Round the mouth of a vacuum chamber, 294 mm square outside with 36 mm corner radii, a ring in two pieces must keep the walls from bending inward and hold the chamber to the cabinet's front. It stands 36 mm behind the rim and supports the walls from the rim to halfway to the first rib, a strip 79 mm wide: 0.101 N/mm² × 79 = 8 N per mm of wall, at up to 220 °C. Sixteen ceramic pillars, 12 mm in diameter with M4 studs 6 mm long, screw into its front face 157 mm from the chamber's axis, four along each wall at ±36 and ±108 mm, and insulation stands 171 mm from the axis on both sides, 167 mm above it and 168.8 mm below it; with two pieces to an oven, 800 are needed a year.

The walls push inward, so the ring's material should stand out from them. I use 4 mm 304 stainless, the web 20 mm deep. Standing on edge, it is (20 / 4)² = 25 times as stiff as the same strip laid flat on the wall.

The web runs from 147 to 167 mm from the axis, which puts the pillars on its middle. Each has 4 mm of metal beyond its foot on either side, and the insulation is 4 mm away at the sides and 1.8 mm below; above, it rests on the web. The 4 mm thickness gives an M4 stud more than five turns.

A closed ring would need a gap to pass over a welded chamber that is never quite true. I part it across two opposite corners, so each half is pushed up against two walls and then welded. Cut on the diagonal itself, the halves would touch each other 0.5 mm short of the walls on a chamber 1 mm under size. So each cut face stands 1 mm back from the diagonal: the gap is 2 mm on a true chamber and still 0.6 mm on that one, and the weld fills it. The hole pattern lets one shape, turned through 180°, serve as both halves, and the L-shaped pieces nest on the sheet.

The halves are laser-cut. Their eight holes each are drilled and tapped in one jig after welding, which would otherwise pull the pillars out of line.

The part in CadQuery (millimetres):

```python
"""Collar. Half of the ring that stiffens the mouth and carries the pillars. It is parted across two corners, to close on the chamber's walls; the cuts stand back from the diagonal for the weld's gap"""

import cadquery as cq

RIM_SCREW_AT, RIM_SCREW_ROW = 157, [72 * (i - 1.5) for i in range(4)]
RIM_SCREWS = [p for s in (-1, 1) for u in RIM_SCREW_ROW for p in ((u, s * RIM_SCREW_AT), (s * RIM_SCREW_AT, u))]
BORE = 286
BORE_R = 32
WALL = 4
COLLAR, COLLAR_T = 334, 4
CUT_BACK = 1  # from the diagonal to each cut face


def block(w, h, start, end, r):
    return cq.Workplane("XY", origin=(0, 0, start)).rect(w, h).extrude(end - start).edges("|Z").fillet(r)


def chamber(grow, start, end):
    return block(BORE + 2 * grow, BORE + 2 * grow, start, end, BORE_R + grow)


COLLAR_HOLES = [(x, y) for x, y in RIM_SCREWS if x + y > 0]

other_half = (
    cq.Workplane("XY")
    .polyline([(-COLLAR, COLLAR + CUT_BACK * 2**0.5), (-COLLAR, -COLLAR), (COLLAR + CUT_BACK * 2**0.5, -COLLAR)])
    .close()
    .extrude(COLLAR_T)
)

collar = (
    block(COLLAR, COLLAR, 0, COLLAR_T, r=20)
    .cut(chamber(WALL, 0, COLLAR_T))
    .cut(other_half)
    .cut(cq.Workplane("XY").pushPoints(COLLAR_HOLES).circle(4 / 2).extrude(COLLAR_T))
)

result = collar
```
